The drive of a robotic chessboard hangs on this part. It lies on a thin plastic floor and carries the main guide rail, which runs front to back. Datum: middle of the board; x right, y back.

What it must hold, with threads in its upper face unless noted:
- Rail, 12 mm wide and 450 mm long, centred at (0, 14): M3 at 62.5, 112.5, 162.5 and 212.5 mm each way.
- Bumpers, 16 mm across: M4 at (±10, -219), (±10, 247).
- Side bars, 9.5 mm wide: M3 at (±203, -125), (±203, 232), (±203, 248).
- Belt tensioners: M4 at (±216, 249), (±234, 235). Keep clear below (±235, 249) for a screw head.
- Home switch: M2 at (-21, -206.75), (-21, -200.25).
- Floor screws from below, M3: (0, -186), (0, 14), (0, 214), (±188, -125), (±188, 237).

Load: 4.8 N down, up to 203 mm to either side of the rail. 1,000 a year.

All these seats lie in one plane, so one flat plate serves: 6.35 mm 6061-T6, laser-cut, then drilled and tapped. The thickness gives M3 threads two diameters of length, and every hole goes right through.

The sideways load makes a couple of 4.8 N x 0.203 m = 0.974 N m. A bare strip 16 mm wide, screwed down along its middle, would press one edge into the plastic with 0.974 / 0.008 = 122 N. Two 12 mm cross arms reach out to floor screws 376 mm apart, where the same couple takes less than 3 N on each side. The same arms carry the side bars.

Elsewhere the plate is only as wide as its seats need: a 16 mm spine under the rail, broader ends under the bumpers, a nose for the switch and a pad in each rear corner for the tensioner. Each corner pad is cut back at x = 228 behind y = 243, which leaves the idler's screw head free.

CAD program (CadQuery, mm):

```python
"""Rail bed."""

import cadquery as cq

MGN12 = dict(w=12, h=8, length=450, pitch=25, sunk=4.5, block_w=27, block_l=45.4, top=13, under=3, holes=(20, 20), thread=3.5)
SETBACK = 14  # the rail's middle lies this far behind the middle of the board
BED_W, BED_T, BED_FRONT, BED_BACK, BED_R = 16, 6.35, -226, 254, 2.4
ARM_W, ARM_Y = 12, (-125, 237)
BUMPER_PAD, NOSE_PAD, CORNER_PAD, CORNER_CUT = 17, (-26, -195), (197, 241, 226), 228  # under bumpers, home switch and tensioners; clear of the idler's screw
BAR_X = 203
BAR_SCREWS = [ARM_Y[0], 232, 248]
BED_SCREWS = [(0, SETBACK + y) for y in (-200, 0, 200)] + [(x, y) for x in (-188, 188) for y in ARM_Y]
SADDLE = 32
BUMPER_D = 16
BUMPER_SIDE = 10
LIMIT_PITCH = 6.5
LIMIT_HOLE_BACK = 5
Y_LIMIT_AT = (-16, -203.5)
MOTOR_AT = 235
REAR_AT = 249
TENSION_ARM = 19
TENSION_CLAMP = (18, -14)


def pattern(dx, dy):
    return [(i * dx / 2, j * dy / 2) for i in (-1, 1) for j in (-1, 1)]


def rail_holes(guide):
    count = int(guide["length"] // guide["pitch"])
    return [(k - (count - 1) / 2) * guide["pitch"] for k in range(count)]


def rail_screws(guide):
    """Every other hole, from the ends in, but none within SADDLE / 2 of the middle."""
    return sorted(way * x for x in rail_holes(guide)[::-2] if x > SADDLE / 2 for way in (-1, 1))


def bumpers():
    return [(x, SETBACK + y) for x, y in pattern(2 * BUMPER_SIDE, MGN12["length"] + BUMPER_D)]


def limit_holes(x, y):
    return [(x - LIMIT_HOLE_BACK, y + way * LIMIT_PITCH / 2) for way in (-1, 1)]


def bar_screws():
    return [(way * BAR_X, y) for way in (-1, 1) for y in BAR_SCREWS]


def tension_screws(*spots):
    return [(way * (MOTOR_AT - TENSION_ARM + x), REAR_AT + y) for x, y in spots for way in (-1, 1)]


def patch(x0, x1, y0, y1):
    """A rectangular plate between its edges."""
    return cq.Workplane("XY", origin=(x0, y0, 0)).box(x1 - x0, y1 - y0, BED_T, centered=False)


def bed_threads():
    """(thread, points), all tapped through."""
    m3 = [(0, SETBACK + y) for y in rail_screws(MGN12)] + BED_SCREWS + bar_screws()
    m4 = bumpers() + tension_screws((0, 0), TENSION_CLAMP)
    return [(2, limit_holes(*Y_LIMIT_AT)), (3, m3), (4, m4)]


(inner, outer, front), arms = CORNER_PAD, [(y - ARM_W / 2, y + ARM_W / 2) for y in ARM_Y]
half = patch(0, BED_W / 2, BED_FRONT, BED_BACK)
for arm in arms:
    half = half.union(patch(0, BAR_X + ARM_W / 2, *arm))
half = (
    half.union(patch(0, BUMPER_PAD, ARM_Y[1], BED_BACK))
    .union(patch(inner, outer, front, arms[1][1]))
    .union(patch(inner, CORNER_CUT, front, BED_BACK))
)
nose = patch(NOSE_PAD[0], BUMPER_PAD, BED_FRONT, NOSE_PAD[1])

bed = half.mirror("YZ", union=True).union(nose).edges("|Z").fillet(BED_R)
for d, points in bed_threads():
    bed = bed.cut(cq.Workplane("XY").pushPoints(points).circle(d / 2).extrude(BED_T))

result = bed
```
